Between the oil seal and the water seal on each 12 mm plunger of a pump, something must back up the water seal, centre the pump's head on its housing, and let any leak out before water reaches the oil. Housing and head each have a recess, 22 mm across and 2.03 mm deep from their joint, that narrows to a 19 mm mouth with an 18 mm seal behind it; a drain slot 3.2 mm wide and 1.5 mm deep runs down the housing's joint face. The water seal pushes toward the housing with 52 bar on its 12 to 18 mm ring, or about 735 N, and 900 pieces are needed a year.

A plain ring that sits half in each recess does the first two jobs. It is 21.9 mm across and 4 mm thick, so 0.06 mm stays free and the joint faces still meet. The seal's 735 N passes to the housing's shoulder over a ring from 19 to 21.9 mm, at about 8 MPa.

The 12.5 mm bore clears the plunger but leaves little gap for the seal to creep into.

For the drain, a groove 2 mm wide and about 1 mm deep runs round the outside at mid-thickness, and a 1.5 mm hole is drilled straight across. Leakage goes from the bore through the hole into the groove and round to the slot, whichever way the ring is turned on assembly.

I turn it from C360 brass, which stands up to water and is quick to groove, part off and cross-drill.

The part in CadQuery (millimetres):

```python
"""Seal spacer."""

import cadquery as cq


PLUNGER_D = 12
SPACER_D = 22
SPACER_T = 4
LANTERN_W = 2
LANTERN_DEPTH = 1
LANTERN_HOLE = 1.5


def ring(bore_d, d, height, z=0):
    return cq.Workplane("XY", origin=(0, 0, z)).circle(d / 2).circle(bore_d / 2).extrude(height)


def seal_spacer():
    """A lantern ring: it backs the water seal against a shoulder of the housing, centres the head, and drains the room between the seals."""
    groove = ring(SPACER_D - 2 * LANTERN_DEPTH, SPACER_D, LANTERN_W, (SPACER_T - LANTERN_W) / 2)
    drain = (
        cq.Workplane("XZ", origin=(0, 0, SPACER_T / 2))
        .circle(LANTERN_HOLE / 2)
        .extrude(SPACER_D / 2, both=True)
    )
    return ring(PLUNGER_D + 0.5, SPACER_D - 0.1, SPACER_T).cut(groove).cut(drain)


result = seal_spacer()
```
